The air valves for a robot's gripper ride on top of its forearm, and need something to sit on. Measure along the forearm from the rear boss.
- Two Ø32 bosses on the casting, at 0 and 360, each with an M8 thread, level with each other.
- Valve island: 1.1 kg, 104 wide, from 155 to 325, held by M5 screws at 165 and 315 on the centre line.
- Air regulator: 0.4 kg, 90 wide, from 80 to 130, with its gauge reaching back to 69 above the plate, held by M5 screws at 105, 35 to each side.
- All screws go in from above, as the casting blocks the way from below.
- Allow 5 g when the arm stops hard. Grinding dust is everywhere.
- 40 a year, and every kilogram on the forearm loads the shoulder.

Two devices with four screws have to stand on two bosses 360 apart, so a flat plate does it. At 5 g the 1.5 kg weighs 74 N. In the middle of the span that gives 74 × 360/4 = 6,660 N mm, or 9 MPa in a section of 130 × 6.

Thickness is therefore set by the threads. Nuts can't be reached from below, so the M5 holes are tapped in the plate, and 6 mm gives them 1.2 diameters. Aluminium 6061-T6 keeps it under 1 kg; steel would weigh nearly three times as much.

The plate is 450 × 130 with 10 mm corners, and reaches 13 past the valve island at each side. Two 9 mm holes take the M8 screws. It is laser-cut, then drilled and tapped in a jig, and its edges are broken because hands and hoses pass over it.

The model, in build123d:

```python
"""Valve plate. x runs forward along the forearm, with its zero 90 in front of the rear boss; the underside lies on z = 0."""

import math
from typing import NamedTuple
from build123d import *

UP = (0, 0, 1)
G_EIGHTH = 9.73  # ISO 228 G1/8
PITCH = {G_EIGHTH: 0.907, 3: 0.5, 4: 0.7, 5: 0.8, 6: 1, 8: 1.25, 10: 1.5, 12: 1.75, 16: 2, 20: 2.5, 22: 1, 36: 2}
TAP_DRILL = {G_EIGHTH: 8.8, 3: 2.5, 4: 3.3, 5: 4.2, 6: 5, 8: 6.8, 10: 8.5, 12: 10.2, 16: 14, 20: 17.5}
CLEARANCE = {3: 3.4, 4: 4.5, 5: 5.5, 6: 6.6, 8: 9, 10: 11, 12: 13.5, 16: 17.5, 20: 22}
DRILL_POINT = 140
JIG_DRILL_POINT = 118
PORT_THREAD = 12


class Holes(NamedTuple):
    """Like holes: where they enter, the way out of the metal, and an optional counterbore (diameter, depth)."""
    name: str
    points: list
    out: tuple
    d: float
    depth: float
    kind: str = "plain"
    through: bool = True
    seat: tuple = (0, 0)


def tapped(name, points, out, size, depth, through=False):
    return Holes(name, points, out, size, depth, "tapped", through)


def cleared(name, points, out, size, depth, seat=(0, 0)):
    return Holes(name, points, out, CLEARANCE[size], depth, seat=seat)


def at_level(spots, level, axis="Z"):
    return [{"X": (level, a, b), "Y": (a, level, b), "Z": (a, b, level)}[axis] for a, b in spots]


def facing(point, out, across=None):
    return Location(Plane(point, x_dir=across, z_dir=out))


VALVE_FEET = (-90, 270)
VALVE_PLATE = (-150, 300, 130, 6)
VALVE_SCREWS, REGULATOR_SCREWS = [(75, 0), (225, 0)], [(15, -35), (15, 35)]


def outline(points, plane=Plane.XY, radii=0):
    """A polygon, with one corner radius or one for each corner."""
    radii = list(radii) if isinstance(radii, (list, tuple)) else [radii] * len(points)
    with BuildSketch() as sketch:
        Polygon(*points, align=None)
        for point, radius in zip(points, radii):
            if radius:
                fillet(sketch.vertices().sort_by_distance((*point, 0))[0], radius)
    face = sketch.face()
    return plane * (face if face.normal_at().Z > 0 else -face)


def drilled_depth(holes):
    """How deep the full diameter of the drill goes."""
    return holes.depth + (3 * PITCH[holes.d] if holes.kind == "tapped" else 0.6 * (holes.kind == "reamed")) * (not holes.through)


def sink(*patterns):
    for holes in patterns:
        r, (seat, seat_depth), end = holes.d / 2, holes.seat, drilled_depth(holes)
        core = {"reamed": r - 0.1, "plain": r}.get(holes.kind) or TAP_DRILL[holes.d] / 2
        profile = [(0, 0), (seat / 2, 0), (seat / 2, -seat_depth), (r, -seat_depth)] if seat else [(0, 0), (r, 0)]
        tip = end + core / math.tan(math.radians((JIG_DRILL_POINT if holes.kind == "port" else DRILL_POINT) / 2)) * (not holes.through)
        if holes.kind == "port":
            profile += [(r, -PORT_THREAD), (core, -PORT_THREAD), (core, -end), (0, -tip)]
        elif holes.through:
            profile += [(r, -end), (0, -end)]
        else:
            profile += [(r, -holes.depth), (core, -holes.depth)] * (core < r) + [(core, -end), (0, -tip)]
        tool = Solid.revolve(outline(profile, Plane.XZ), 360, Axis.Z)
        add([facing(point, holes.out) * tool for point in holes.points], mode=Mode.SUBTRACT)


def plate(length, width, thickness, corner=0, middle=(0, 0)):
    spots = [(middle[0] + a * length / 2, middle[1] + b * width / 2) for a, b in ((-1, -1), (1, -1), (1, 1), (-1, 1))]
    extrude(outline(spots, radii=corner), thickness)


VALVE_PLATE_HOLES = cleared("housing screws", [(x, 0, VALVE_PLATE[3]) for x in VALVE_FEET], UP, 8, VALVE_PLATE[3])
VALVE_PLATE_THREADS = tapped("valve screws", at_level(VALVE_SCREWS + REGULATOR_SCREWS, VALVE_PLATE[3]), UP, 5, VALVE_PLATE[3], True)

rear, front, width, thickness = VALVE_PLATE
with BuildPart() as valve_plate:
    plate(front - rear, width, thickness, 10, ((front + rear) / 2, 0))
    sink(VALVE_PLATE_HOLES, VALVE_PLATE_THREADS)

result = valve_plate.part
```
